Design the lid of a benchtop sputter coater's vacuum chamber, 100 a year, which is set down by hand without a clamp, bears 1.15 kN of air with a factor of 10, and takes 10.8 kJ from the gold source in two minutes without water. Its sealing face, the datum, rests on a rubber gasket (124 mm outside, 108.6 mm bore, 2 mm thick) over a glass tube of 110 mm bore, 107.2 mm at the narrowest. A flat seat 4 mm below the datum takes an 84 mm insulator and the cathode on M3 threads at radius 31 mm (0, 120, 240°), a 104 mm shield on M3 threads at radius 48.7 mm (60, 180, 300°), and an anode on a central M4 thread, while the top takes a ball knob with an M8 insert, a G1/8 high-voltage jack at radius 31 mm, 180°, and an M4 earth screw at x = -36, y = 30 mm.

Air load and heat set the thickness. I turn the lid from aluminium 6061-T6, 124 mm across and 12 mm thick at the sealing land. Over the 110 mm bore the stress is 1.24 × 0.101 × (55 / 12)² = 2.6 MPa. Even doubled beside the jack's hole, that is a fiftieth of the 270 MPa yield. The plate's 0.48 kg warms by 10,800 / (0.48 × 900) = 25 K in a run.

A 4 mm step centres the gasket. It is 108 mm across for 1 mm, then tapers to 104 mm, so it finds the gasket from 2 mm aside and clears the narrowest glass. Land and step are finished in one chucking.

Only the jack's port goes through; the other threads are blind and cannot leak. The knob's M8 stud is turned in one with the plate. A separate stud would need a deep hole from above, and the anode's hole ends only 6.6 mm below the top.

The model, in build123d:

```python
"""Top plate."""

from build123d import *

PITCH = {3: 0.5, 4: 0.7, 5: 0.8, 6: 1}
G18 = (9.728, 0.907, 8.8)
PLATE_D = 124
STEP_D = 108
STEP_TIP = 104
STEP_H = 4
PORT_TAP = 8
LID_H = 12
LID_TAP = 8
LID_STUD = (8, 1.25, 2, 11)
LID_EARTH = (-36, 30)
CATHODE_BOLTS = 31
JACK_AT = (-CATHODE_BOLTS, 0)
SHIELD_BOLTS = 48.7
UP, CUT, FLIP = (Align.CENTER, Align.CENTER, Align.MIN), Mode.SUBTRACT, Rot(180, 0, 0)


def rod(d, z0, z1, mode=Mode.ADD):
    with Locations((0, 0, z0)):
        Cylinder(d / 2, z1 - z0, align=UP, mode=mode)


def rims(piece, d, *heights):
    """The circular edges of that diameter at those heights."""
    return [e for e in piece.edges().filter_by(GeomType.CIRCLE)
            if abs(2 * e.radius - d) < 1e-3 and any(abs(e.arc_center.Z - z) < 1e-3 for z in heights)]


def centring_step():
    """Its cone leads into the gasket from 2 aside, and clears the bore of the narrowest glass."""
    rod(STEP_D, 0, 1)
    with Locations((0, 0, 1)):
        Cone(STEP_D / 2, STEP_TIP / 2, STEP_H - 1, align=UP)


def tapped(m, depth):
    """A blind coarse thread from z = 0 upward, drilled two pitches deeper."""
    rod(m, 0, depth, CUT)
    rod(m - PITCH[m], 0, depth + 2 * PITCH[m], CUT)


m, _, relief, top = LID_STUD
with BuildPart() as plate:
    rod(PLATE_D, 0, LID_H)
    with Locations(FLIP):
        centring_step()
    rod(m - 1.6, LID_H, LID_H + relief)
    rod(m, LID_H + relief, LID_H + top)  # for the ball knob, DIN 319 E32
    chamfer(rims(plate, PLATE_D, 0), 0.5)
    chamfer(rims(plate, PLATE_D, LID_H), 1.5)
    chamfer(rims(plate, m, LID_H + top), 0.8)
    with Locations((0, 0, -STEP_H)):
        tapped(4, LID_TAP)
        for radius, start in ((CATHODE_BOLTS, 0), (SHIELD_BOLTS, 60)):
            with PolarLocations(radius, 3, start):
                tapped(3, LID_TAP)
    with Locations(Pos(*LID_EARTH, LID_H) * FLIP):
        tapped(4, LID_TAP)
    with Locations(JACK_AT):
        Hole(G18[2] / 2)
        rod(G18[0], LID_H - PORT_TAP, LID_H, CUT)

result = plate.part
```
